A long compression spring, 17 mm outside and 11.4 mm inside, works upright in a column and needs support so that it cannot buckle. Taking its seat as zero, the spring is 329 mm long when extended and 265.5 mm when fully compressed; a moving tube of 18 mm bore surrounds its upper part, but that tube's lower edge rises to 149 mm, and below it the fixed column is 22 mm wide inside down to 77 mm, then 18 mm. The seat is a 9 mm floor with a countersunk 5.5 mm hole from below, the plug that presses the spring comes down to 265.5 mm, and six pieces are needed a year.

Extended, the spring is 329 mm long on a mean diameter of 14.2 mm, a ratio of 23, so it will bow wherever it has room. The 22 mm column leaves it 2.5 mm a side. A rod inside it is the simplest support.

I use 10 mm bright bar in 6061, which leaves 0.7 mm a side in the coils and needs no turning along its length. At 210 mm it covers the open stretch up to 149 mm and reaches 61 mm into the moving tube. It still stays 55 mm short of the plug at full compression.

The top has a 1.5 mm chamfer, so the spring drops over it easily. The foot is tapped M5, 10 mm deep, for a countersunk screw through the floor. The rod carries no axial load.

The model, in build123d:

```python
"""Main guide."""

import math
from build123d import *

PITCH = {2.5: 0.45, 3: 0.5, 4: 0.7, 5: 0.8, 6: 1, 8: 1.25, 10: 1.5}
DRILL_POINT = 0.3  # times d
EDGE = 0.3
MAIN_GUIDE_D, MAIN_GUIDE_H, ROD_THREAD = 10, 210, 10
DOWN = (Align.CENTER, Align.CENTER, Align.MAX)
FLIP = Rot(180, 0, 0)


def broken(corners):
    """The points of a closed outline; a third number chamfers that corner."""
    points = []
    for before, (a, b, *size), after in zip(corners[-1:] + corners[:-1], corners, corners[1:] + corners[:1]):
        for other in (before, after) if size else ():
            share = size[0] / math.dist((a, b), other[:2])
            points.append((a + (other[0] - a) * share, b + (other[1] - b) * share))
        if not size:
            points.append((a, b))
    return points


def half_section(corners):
    """The sketch of a turned piece, from (radius, height) corners."""
    with BuildSketch(Plane.XZ) as sketch:
        Polygon(*broken(corners), align=None)
    return sketch.sketch


def drilled(d, depth):
    """A hole down from the current places, with the drill's point."""
    Cylinder(d / 2, depth, align=DOWN, mode=Mode.SUBTRACT)
    with Locations((0, 0, -depth)):
        Cone(0, d / 2, DRILL_POINT * d, align=DOWN, mode=Mode.SUBTRACT)


def tap_drill_depth(d, depth):
    return depth + 3 * PITCH[d]


def tapped(d, depth):
    drilled(d - PITCH[d], tap_drill_depth(d, depth))
    Cylinder(d / 2, depth, align=DOWN, mode=Mode.SUBTRACT)


MAIN_GUIDE_SECTION = [(0, 0), (MAIN_GUIDE_D / 2, 0, EDGE), (MAIN_GUIDE_D / 2, MAIN_GUIDE_H, 1.5), (0, MAIN_GUIDE_H)]

with BuildPart() as guide:
    revolve(half_section(MAIN_GUIDE_SECTION), Axis.Z)
    with Locations(FLIP):
        tapped(5, ROD_THREAD)

result = guide.part
```
